The bumper round a truck's drive end needs a floor. It carries the bumper's upright sheets and, on its rim, a bent bar with a pressure-sensitive edge.

Coordinates: x toward the forks, y across from the middle, z up from the floor.

- It rests on the frame's sill, whose top lies at z = 60 and which reaches forward to x = -937 and, beside the apron, back to x = -648.
- The bar's inner face runs from x = -943 in the middle, on a radius of 1,758, round 93 mm corners to y = ±485.
- The truck's apron stands inside, from x = -878 on a radius of 1,504 to y = ±400. The bumper must come off past it.
- Safety scanners hang above, down to z = 74.
- Fixing points: (-905, ±176), reached from above, and (-690, ±435), reached only from below.
- A person may step on it.
- 120 a year.

The floor is a flat U between two given curves, so it is one laser-cut plate of S235 with no bends.

Its outer edge follows the bar, which is welded to it. Its inner edge keeps 2 mm outside the apron's outline, so the bumper lifts off the sill and slides off forwards. In the middle that leaves 63 mm of width. The sill supports all but the last 6 mm along the rim, so a foot there hardly bends it. Only the two back tips, at x = -611, reach further, 37 mm past the sill. 1,000 N on a tip stresses it to about 60 MPa, and S235 yields at 235.

The screws set the thickness. At the front, M10 countersunk heads are 6.2 mm deep and lie flush. At the back, screws come from below into M10 threads in the plate itself. With 10 mm both work, and the top at z = 70 stays 4 mm under the scanners.

CAD program (CadQuery, mm):

```python
"""Bumper deck."""

import math
import cadquery as cq

SIDES = (-1, 1)
CLEAR = {3: 3.4, 4: 4.5, 5: 5.5, 6: 6.6, 8: 9, 10: 11, 12: 13.5, 16: 17.5}


def polar(r, degrees, centre=(0, 0)):
    return (centre[0] + r * math.cos(math.radians(degrees)), centre[1] + r * math.sin(math.radians(degrees)))


NOSE_X, NOSE_R, NOSE_TURN, NOSE_CORNER, NOSE_FLAT = -878, 1504, 11.7, 104, 12  # the apron's plan; the bumper runs beside it
SILL_Z = 45
SILL_T = 15
BAND_PLAN = (-935, 1750, 13.4, 85, 6)  # front, radius, its half angle, corner, flat between them
BUMPER_BACK = -611
BUMPER_DECK_T = 10
BUMPER_DECK_OUT = 14
EDGE_BACKING_T = 6
BUMPER_DECK_Z = SILL_Z + SILL_T
BUMPER_SCREWS = [(-905, side * 176) for side in SIDES]
SILL_SCREWS = [(-690, side * 435) for side in SIDES]


def bow(front, radius, turn, corner, flat, tail, total=90, out=0):
    """Points of a plan round the drive end, from the near side to the far, moved outward by out."""
    front, radius, corner = front - out, radius + out, corner + out
    arc_end = polar(radius, 180 - turn, (front + radius, 0))
    flat_end = polar(flat, 90 - turn, arc_end)
    centre = polar(corner, -turn, flat_end)
    corner_middle = polar(corner, 180 - (turn + total) / 2, centre)
    corner_end = polar(corner, 180 - total, centre)
    half = [arc_end, flat_end, corner_middle, corner_end, polar(tail, 90 - total, corner_end)]
    return [(x, -y) for x, y in reversed(half)] + [(front, 0)] + half


def bumper_inside(gap):
    """The apron's plan, run back to the bumper's back, with a gap round it."""
    plan = (NOSE_X, NOSE_R, NOSE_TURN, NOSE_CORNER, NOSE_FLAT)
    reach = bow(*plan, 0)[-1][0]
    return bow(*plan, BUMPER_BACK - reach, out=gap)


def follow(outline, p):
    """Draw on from the first point of a plan to its last."""
    return (
        outline.lineTo(*p[1])
        .threePointArc(p[2], p[3])
        .lineTo(*p[4])
        .threePointArc(p[5], p[6])
        .lineTo(*p[7])
        .threePointArc(p[8], p[9])
        .lineTo(*p[10])
    )


outside = bow(*BAND_PLAN, 130, 100, out=BUMPER_DECK_OUT - EDGE_BACKING_T)
inside = bumper_inside(2)[::-1]

outline = cq.Workplane("XY", origin=(0, 0, BUMPER_DECK_Z)).moveTo(*outside[0])
outline = follow(outline, outside).lineTo(*inside[0])
deck = follow(outline, inside).close().extrude(BUMPER_DECK_T)

# Through holes, countersunk for ISO 10642 heads
deck = (
    deck.faces(">Z")
    .workplane(origin=(0, 0, 0))
    .pushPoints(BUMPER_SCREWS)
    .cskHole(CLEAR[10], 2 * 1.12 * 10, 90)
)

# Plain holes for the sill screws
deck = deck.faces(">Z").workplane(origin=(0, 0, 0)).pushPoints(SILL_SCREWS).hole(10)

result = deck
```
